Base of a 9.4 kg robotic mower; keeps its electrics dry in rain (IPX4). Datum: floor under the middle of the drive axle; x left, y rear, z up, in mm.
- Wheel drives enter at x ±122, z 106: spigot 56.6, 11 deep, with a 2.5 O-ring; screws at ±34, ±24 about the axle. Inside they are 55 across and reach x ±27.
- Cutter at (0, -180): a 65 neck passes the floor and moves 30 up and down. Its guard, 196 across, rises to z 76. Two 8 mm guide rods stand at (±24.5, -136). Water gets in here.
- Caster sleeves, 21.6 across, slide 10 at (±126, -322); 140 N each.
- Body posts at (±122, -272) and (±123, -146), on z 150.
- A lid closes it at z 150.
- Inside: battery 104 x 24 x 72 at y -51, ballast 150 x 50 x 12 under the drives, upright boards.
- One hand carries the mower by its tail.
- 60,000 a year.

Everything hangs on this piece, so I make it one moulding in PP-GF30, which is stiff, light and hardly takes up water.

The guard rises to 76 mm, so the front floor lies at 86. Behind the cutter it drops to 58, which makes room for battery and ballast under and beside the drives. The tub's walls are 4 mm with 1.5° of draft.

The rim has a groove 4.4 wide and 5 deep for a 4 mm sealing cord. A second wall rings the cutter's opening and rises to 162, above the rim, so that the lid can seal on it too; two drains empty this well.

Casters and front posts stand on 3 mm outriggers, with webs that reach up to 27 mm below them. Round pads on the side walls take the drives.

The tail carries a loop with 100 mm of inside width. When the mower hangs from it nose down, its bar, about 4.2 x 26 mm, bends the thin way: 92 × 101 / 4 / 76 = 31 MPa. A jerk adds to that and has to be tested.

CAD program (CadQuery, mm):

```python
"""Lower chassis."""

from math import radians, sin, tan
import cadquery as cq


def paired(points):
    return [(side * x, *rest) for x, *rest in points for side in ((1, -1) if x else (1,))]


LEAD_IN = 0.6
AXLE_Z = 106
PILOT = {2.9: 2.3, 3.5: 2.8, 4.2: 3.4}  # for the thread-forming screws
WALL, TUB_WALL = 3, 4
COVE, SMALL_COVE = 1.5, 1  # in the inside corners of the mouldings; the small one where a seal or a tight corner leaves no more room
TUB, TUB_RADII = [(50, -345), (96, -255), (111, -70), (111, 94)], [25, 60, 100, 28]
TUB_DRAFT, TUB_EDGE, SEAL_Z, FRONT_FLOOR, REAR_FLOOR, RAMP = 1.5, 9, 150, 86, 58, (-100, -70)
TUB_RIBS = [(84, -215, FRONT_FLOOR), (86, -195, FRONT_FLOOR), (88, -175, FRONT_FLOOR), (90, -155, FRONT_FLOOR), (93, -115, FRONT_FLOOR), (97, -60, REAR_FLOOR), (97, 48, REAR_FLOOR)]
GROOVE = 4.4
GROOVE_DEPTH = 5
RIM_LIP = 2.2
TONGUE = 2.4
RIM = GROOVE + RIM_LIP
CHASSIS_SCREWS = paired([(24, -355.5), (78, -313.5), (108.2, -234), (113, -176), (118, -114), (121.5, -60), (121.5, 60), (62, 104.5)])
DECK_Z = 168
WELL, WELL_RADII, WELL_Z = [(50, -230), (50, -150), (26, -106)], [30, 40, 20], 162.3
COLUMNS = paired([(122, -272, SEAL_Z), (94, 45, DECK_Z)])
HANDLE, HANDLE_INSIDE, HANDLE_FOOT, HANDLE_TOP = (54, 121.5), (50, 116.1), 68, [(100.4, 149.9), (109, 104), (122, 91)]  # half width and rear y; y, z along its top
TILT_SUPPORTS = paired([(123, -146)])
GROMMET_AT = (-14.5, -325.5)
GROMMET_D = 12
PLUG_AT = (-58, 52)
PLUG_D = 16
PAD_X = 122
PAD_BORE = 57
PAD_RING = 2.5
PAD_SCREWS = [(i * 34, j * 24) for i in (1, -1) for j in (1, -1)]
CASTERS = paired([(126, -322)])
SWIVEL_BEARINGS_Z = (108, SEAL_Z - 5)
SLEEVE_D = 21.6
SLEEVE_PLAY = 0.4
SLEEVE_TAPER = 0.6
GUIDE_BOSS = 28
ARM_Z = SWIVEL_BEARINGS_Z[0] + WALL
ARM_TURN = 8
ARM_POST = 24
ARM_POST_D = 8.6
DISC_Y = -180
CARRIER_R = 32.5
GUIDES = paired([(24.5, 44)])
GUIDE_D = 8
GUIDE_Z = (82, 162)
BUSH_D = 14
WELL_DRAINS = paired([(41, 0)])
MODULE = 1.25
GEAR_TEETH = 68
PINION_TEETH = 12
LIFT_Y = MODULE * (GEAR_TEETH + PINION_TEETH) / 2
LIFT_FOOT = 14
BRIDGE_SCREWS = paired([(35, -28), (38.5, 28)])
CABLE_Y = 14
CABLE_NOTCH = (12, 11.5)
BATTERY, BATTERY_Y, BATTERY_Z, BATTERY_SCREW_X = (104, 24, 72), -51, 64, 64
BATTERY_PAD = 18, 20, 3
HOLDER_Z = BATTERY_Z + BATTERY[2] + BATTERY_PAD[2] - 1  # squeezes the pad by a third
BALLAST, BALLAST_Z, BALLAST_SCREWS = (150, 50, 12), 71, paired([(14, 0)])
BOARD = 1.6
MAIN_Y = 72
MAIN_Z = 72
MAIN_SHOULDER = (20, 67)
MAIN_RIBS = (-72, 72)
LOOP_BOARD, LOOP_BOARDS, LOOP_RIBS = (115, 42), [(-316, 96), (44, 68)], (-24, 24)  # y of the back, z of the lower edge
BOARD_NOTCH, CLAMP_REACH = 3, 9
CLAMPS = [(x, MAIN_Y - BOARD / 2, MAIN_Z + MAIN_SHOULDER[1], -1) for x in (85, -85)] + [(0, y + BOARD / 2, z + LOOP_BOARD[1], -1) for y, z in LOOP_BOARDS]
SOCKETS = {"Battery": (9.7, 7.4, 9.9), "Charger": (6.7, 7.4, 9.9), "Motor": (15.7, 7.4, 9.9), "Ribbon": (20.3, 8.9, 9.1), "Loop": (13.2, 14, 18), "Loom": (18, 13, 32)}  # Micro-Fit 3.0, IDC 2.54, 6P6C and Superseal 1.5
LOOM_AT = (0, TUB[0][1] - RIM - SOCKETS["Loom"][1] / 2 - 0.1, SEAL_Z + 2)


def pos(x, y, z=0):
    return cq.Location(cq.Vector(x, y, z))


def together(solids):
    """Several solids on one stack."""
    return cq.Workplane().newObject(solids)


def outline(points, radii=0):
    """A polygon with rounded corners."""
    radii = radii if isinstance(radii, (list, tuple)) else [radii] * len(points)
    corners = [cq.Vector(p) for p in points]
    if sum(a.cross(b).z for a, b in zip(corners, corners[1:] + corners[:1])) < 0:
        corners, radii = corners[::-1], radii[::-1]
    runs = []
    for before, corner, after, r in zip(corners[-1:] + corners, corners, corners[1:] + corners[:1], radii):
        a, b = (before - corner).normalized(), (after - corner).normalized()
        half = a.getAngle(b) / 2
        runs.append([corner + a * (r / tan(half)), corner + (a + b).normalized() * (r / sin(half) - r), corner + b * (r / tan(half))] if r else [corner])
    edges = []
    for run, following in zip(runs, runs[1:] + runs[:1]):
        edges += [cq.Edge.makeThreePointArc(*run)] if len(run) == 3 else []
        edges.append(cq.Edge.makeLine(run[-1], following[0]))
    return cq.Face.makeFromWires(cq.Wire.assembleEdges(edges))


def both_sides(points, radii=0):
    """The same from its half on +x."""
    radii = list(radii) if isinstance(radii, (list, tuple)) else [radii] * len(points)
    other = [((-x, y), r) for (x, y), r in zip(points, radii) if x][::-1]
    return outline([*points, *(p for p, r in other)], radii + [r for p, r in other])


def slab(width, length, radius=0, at=(0, 0)):
    return outline([(at[0] + i * width / 2, at[1] + j * length / 2) for i, j in ((-1, -1), (1, -1), (1, 1), (-1, 1))], radius)


def grown(face, by):
    return cq.Face.makeFromWires(face.outerWire().offset2D(by)[0]) if by else face


def prism(face, start, end, draft=0, plane=cq.Plane.XY()):
    """The face drawn from one height over the plane to another; it narrows by the draft as it goes."""
    height = abs(end - start)
    if draft < 0:
        return prism(grown(face, height * tan(radians(-draft))), end, start, -draft, plane)
    solid = cq.Solid.extrudeLinear(face, face.normalAt() * height, draft)
    if (end > start) != (solid.Center().z > 0):
        solid = solid.mirror("XY")
    return solid.moved(plane.location * pos(0, 0, start))


def spun(profile):
    """The solid that a profile of (radius, z) sweeps about z."""
    return cq.Workplane("XZ").polyline(profile).close().revolve(360, (0, 0, 0), (0, 1, 0)).val()


def peg(d, start, end, draft=0.75):
    return spun([(0, start), (d / 2, start), (d / 2 - abs(end - start) * tan(radians(draft)), end), (0, end)])


def led_in(d, mouth, end, draft):
    """A hole with a chamfer at its mouth."""
    way = 1 if end > mouth else -1
    return spun([(0, mouth), (d / 2 + LEAD_IN, mouth), (d / 2, mouth + way * LEAD_IN), (d / 2 - abs(end - mouth) * tan(radians(draft)), end), (0, end)])


def copies(solid, points, plane=cq.Plane.XY()):
    return [solid.moved(plane.location * pos(*p)) for p in points]


def with_mirror(solid):
    return [solid, solid.mirror("YZ")]


def level_faces(part, z):
    return part.faces("|Z").filter(lambda face: abs(face.Center().z - z) < 0.01).vals()


def roots(part, z):
    """The edges round all that stands on the level faces at that height."""
    return [edge for face in level_faces(part, z) for wire in face.innerWires() for edge in wire.Edges()]


def borders(part, z):
    """The outer edges of the level faces at that height."""
    return [edge for face in level_faces(part, z) for edge in face.outerWire().Edges()]


def edges_on(part, plan, z):
    """The edges that follow a plan's outline at that height."""
    line = plan.outerWire().moved(pos(0, 0, z))
    return [edge for face in level_faces(part, z) for edge in face.Edges() if line.distance(cq.Vertex.makeVertex(*edge.positionAt(0.5).toTuple())) < 0.1]


def bar(a, b, width):
    """A rib's foot from a to b."""
    side = cq.Vector(b[1] - a[1], a[0] - b[0]).normalized() * (width / 2)
    a, b = cq.Vector(a), cq.Vector(b)
    return outline([a - side, a + side, b + side, b - side])


def tub_plan(by=0):
    return grown(both_sides(TUB, TUB_RADII), by)


def well_plan(by=0):
    return grown(both_sides(WELL, WELL_RADII), by)


def band(plan, inner, outer, start, end, draft=1):
    """A wall that follows a plan between two offsets, and thins as it goes."""
    return prism(plan(outer), start, end, draft).cut(prism(plan(inner), start, end, -draft))


def tub(depth):
    side = outline([(-400, 200), (-400, FRONT_FLOOR), (RAMP[0], FRONT_FLOOR), (RAMP[1], REAR_FLOOR), (150, REAR_FLOOR), (150, 200)], [0, 0, 20, 20, 0, 0])
    return (
        cq.Workplane(obj=prism(tub_plan(-depth), SEAL_Z, REAR_FLOOR - 5, TUB_DRAFT))
        .intersect(prism(grown(side, -depth), -150, 150, plane=cq.Plane.YZ()))
        .faces()
        .filter(lambda face: face.normalAt().z < -0.5)
        .edges("<Y or >Y or (not |X)")
        .fillet(TUB_EDGE - depth)
    )


def towers():
    """Hollow screw posts that stand on the floor: x, y, floor, top."""
    posts = [(x, y + DISC_Y, FRONT_FLOOR, SEAL_Z) for x, y in BRIDGE_SCREWS]
    posts += [(x, y, REAR_FLOOR, HOLDER_Z) for x, y in paired([(BATTERY_SCREW_X, BATTERY_Y)])]
    return posts + [(x, y + way * CLAMP_REACH, FRONT_FLOOR if y < RAMP[0] else REAR_FLOOR, z) for x, y, z, way in CLAMPS]


def board_ribs():
    """Notched ribs that the upright boards stand in: x, the board's middle y, floor, the board's lower edge."""
    ribs = [(x, MAIN_Y - BOARD / 2, REAR_FLOOR, MAIN_Z) for x in MAIN_RIBS]
    return ribs + [(x, y + BOARD / 2, FRONT_FLOOR if y < RAMP[0] else REAR_FLOOR, z) for y, z in LOOP_BOARDS for x in LOOP_RIBS]


AXLES = [cq.Plane((side * PAD_X, 0, AXLE_Z), (0, side, 0), (side, 0, 0)) for side in (1, -1)]


def pad_bore():
    r, gland = PAD_BORE / 2, PAD_BORE / 2 + 0.68 * PAD_RING
    return spun([(0, 1), (gland + 0.5, 1), (gland + 0.5, 0), (gland, -0.5), (gland, -3.4), (r + 0.1, -3.4), (r - 0.05, -19), (0, -19)])


def handle():
    """The loop across the tail that the mower is carried by; the hand comes in under the bumper."""
    plan = lambda half, rear, radius: both_sides([(half, TUB[-1][1] - 8), (half, rear)], [0, radius])
    side = outline([(HANDLE_TOP[-1][0], HANDLE_FOOT), (TUB[-1][1] - 6, HANDLE_FOOT), (TUB[-1][1] - 6, HANDLE_TOP[0][1]), *HANDLE_TOP])
    loop = prism(plan(*HANDLE, 10), SEAL_Z, HANDLE_FOOT - 1, 0.5).cut(prism(plan(*HANDLE_INSIDE, 7), SEAL_Z, HANDLE_FOOT - 1, -0.5))
    return loop.intersect(prism(side, -60, 60, plane=cq.Plane.YZ()))


SLEEVES = [cq.Location(cq.Vector(x, y, 0), cq.Vector(0, 0, 1), 180 - ARM_TURN if x > 0 else ARM_TURN) for x, y in CASTERS]

floor, rear, (x_caster, y_caster), (x_column, y_column, _) = FRONT_FLOOR + TUB_WALL, REAR_FLOOR + TUB_WALL, CASTERS[0], COLUMNS[0]
chassis = tub(0)

# Rim with its screw bosses
chassis = chassis.union(prism(tub_plan(RIM), SEAL_Z, SEAL_Z - GROOVE_DEPTH - 2.5, 1))
chassis = chassis.newObject(roots(chassis, SEAL_Z - GROOVE_DEPTH - 2.5)).fillet(COVE)
chassis = chassis.union(together(copies(peg(9, SEAL_Z, SEAL_Z - 16.5), CHASSIS_SCREWS + TILT_SUPPORTS)))
chassis = chassis.union(handle())

# Two hooks that clip the loom's socket to the rim
x, y = SOCKETS["Loom"][0] / 2 - 0.15, LOOM_AT[1] - SOCKETS["Loom"][1] / 2
hook = outline([(x, y + 14), (x, y), (x - 0.6, y - 0.4), (x + 0.6, y - 3), (x + 2, y - 3), (x + 2.2, y + 14)])
chassis = chassis.union(together(with_mirror(prism(hook, SEAL_Z, SEAL_Z - GROOVE_DEPTH - 2.5, 0.75))))

# Outriggers for casters and front columns, and ears for the tilt supports
plate = outline([(52, -338), (x_caster + 17, y_caster - 18), (x_column + 16, y_column + 14), (95, -240)], [0, 15, 15, 0])
webs = [bar(a, b, 1.8) for a, b in (((x_caster - 8, y_caster - 9), (51, -334)), ((x_caster - 9, y_caster + 8), (79, -285)), ((x_caster - 1, y_caster + 12), (x_column, y_column - 3)), ((x_column - 3, y_column + 1), (91, -260)))]
arms = [prism(plate, SEAL_Z, SEAL_Z - WALL, 1), prism(slab(24, 20, 9, (TILT_SUPPORTS[0][0] - 2, TILT_SUPPORTS[0][1])), SEAL_Z, SEAL_Z - WALL, 1)]
arms += [prism(web, SEAL_Z - depth, SEAL_Z - 1, -0.6) for web, depth in zip(webs, (30, 30, 15, 15))]
arms += [peg(GUIDE_BOSS, SEAL_Z, ARM_Z, 0.6).moved(pos(x_caster, y_caster)), peg(9, SEAL_Z, SEAL_Z - 16).moved(pos(x_column, y_column))]
chassis = chassis.union(together([copy for arm in arms for copy in with_mirror(arm)]))

# Pads for the wheel drives
for axle in AXLES:
    chassis = chassis.union(together(copies(peg(PAD_BORE + 8, -13.5, 0), [(0, 0)], axle)))
    chassis = chassis.union(together(copies(peg(9, -13.5, 0), PAD_SCREWS, axle)))
    chassis = chassis.union(together([prism(bar((x * 0.75, y * 0.75), (x * 0.93, y * 0.93), 2.2), -13.5, -1, 0.75, axle) for x, y in PAD_SCREWS]))
chassis = chassis.cut(tub(TUB_WALL)).cut(band(tub_plan, 0, GROOVE, SEAL_Z, SEAL_Z - GROOVE_DEPTH))
chassis = chassis.newObject(roots(chassis, SEAL_Z - GROOVE_DEPTH) + borders(chassis, SEAL_Z - GROOVE_DEPTH)).fillet(SMALL_COVE)

# The well of the cutting system: wall, sockets of the guide rods and the lifting screw's spigot
chassis = chassis.union(band(well_plan, -TONGUE / 2, TONGUE / 2, WELL_Z, floor - 1, -0.5))
well_foot = TONGUE / 2 + (WELL_Z - floor) * tan(radians(0.5))
chassis = chassis.newObject(edges_on(chassis, well_plan(well_foot), floor) + edges_on(chassis, well_plan(-well_foot), floor)).fillet(COVE)
guides = [(x, y + DISC_Y) for x, y in GUIDES]
chassis = chassis.union(together(copies(peg(BUSH_D, FRONT_FLOOR + 1, GUIDE_Z[0] - WALL), guides)))
chassis = chassis.union(together(copies(peg(LIFT_FOOT, floor - 1, floor + 7, 0.5), [(0, DISC_Y + LIFT_Y)])))
chassis = chassis.union(together([peg(9.5, top, bottom + 1, -1.2).moved(pos(x, y)) for x, y, bottom, top in towers()]))

# Ribs on the walls and the front floor
ribs = [prism(bar((x, y), (x + 30, y), 1.4), SEAL_Z - 4, bottom, -0.5) for x, y, bottom in TUB_RIBS] + [prism(bar((WELL[0][0], y), (130, y), 1.8), floor + 9, floor - 1, -0.5) for x, y, _ in TUB_RIBS[:4]]
rib_limit = tub(TUB_WALL - 1).val()
chassis = chassis.union(together([copy for rib in ribs for copy in with_mirror(rib.intersect(rib_limit))]))

# Battery bay, ballast seat and the boards' ribs
chassis = chassis.union(band(lambda by: grown(slab(BATTERY[0] + 0.6, BATTERY[1] + 0.6, 3, (0, BATTERY_Y)), by), 0, 2.4, rear - 1, rear + 22))
chassis = chassis.union(together([prism(slab(2, BATTERY[1] + 2, 0, (x, BATTERY_Y)), rear - 1, BATTERY_Z, 1) for x in (35, -35)]))
chassis = chassis.union(together([prism(slab(2.2, BALLAST[1], 0, (x, 0)), rear - 1, BALLAST_Z, 1) for x in (60, -60, 30, -30)]))
chassis = chassis.union(together(copies(peg(9.5, rear - 1, BALLAST_Z), BALLAST_SCREWS)))
chassis = chassis.union(together([prism(slab(2.6, 14, 0, (x, y)), bottom + 2, z + 9, 0.75) for x, y, bottom, z in board_ribs()]))

cuts = [prism(slab(6, BOARD + 0.2, 0, (x, y)), z + BOARD_NOTCH, z + 10, -1) for x, y, bottom, z in board_ribs()]
cuts += [peg(4.9, top - 16.5, bottom - 1, -1.2).moved(pos(x, y)) for x, y, bottom, top in towers()]
cuts += [peg(PILOT[4.2], top, top - 14.3, 0.5).moved(pos(x, y)) for x, y, bottom, top in towers()]
cuts += copies(peg(PILOT[4.2], SEAL_Z, SEAL_Z - 14, 0.5), CHASSIS_SCREWS + TILT_SUPPORTS + paired([(x_column, y_column)]))
cuts += copies(peg(PILOT[4.2], BALLAST_Z, REAR_FLOOR + 2.4, 0.5), BALLAST_SCREWS)
cuts += [
    peg(2 * CARRIER_R + 0.6, floor, FRONT_FLOOR, 0).moved(pos(0, DISC_Y)),
    peg(LIFT_FOOT - 4.4, floor + 7, floor, 1).moved(pos(0, DISC_Y + LIFT_Y)),
    peg(PLUG_D, rear, REAR_FLOOR, 0).moved(pos(*PLUG_AT)),
]
cuts += [prism(slab(8, CABLE_NOTCH[0], 0, (WELL[0][0], DISC_Y + CABLE_Y)), WELL_Z - CABLE_NOTCH[1], WELL_Z + 1, -2)]
cuts += [peg(GROMMET_D, floor, FRONT_FLOOR, 0).moved(pos(*GROMMET_AT))]
cuts += copies(peg(5, floor, FRONT_FLOOR, 0), [(x, y + DISC_Y) for x, y in WELL_DRAINS])
cuts += copies(led_in(GUIDE_D - 0.08, floor, GUIDE_Z[0], 0), guides)
for place in SLEEVES:
    cuts.append(led_in(SLEEVE_D + SLEEVE_PLAY, ARM_Z, SEAL_Z, SLEEVE_TAPER).moved(place))
    cuts.append(led_in(ARM_POST_D + 0.7, SEAL_Z - WALL, SEAL_Z, 1).moved(place * pos(ARM_POST, 0)))
for axle in AXLES:
    cuts.append(pad_bore().moved(axle.location))
    cuts += copies(peg(PILOT[4.2], 0, -11, 0.5), PAD_SCREWS, axle)
chassis = chassis.cut(together(cuts))

result = chassis
```
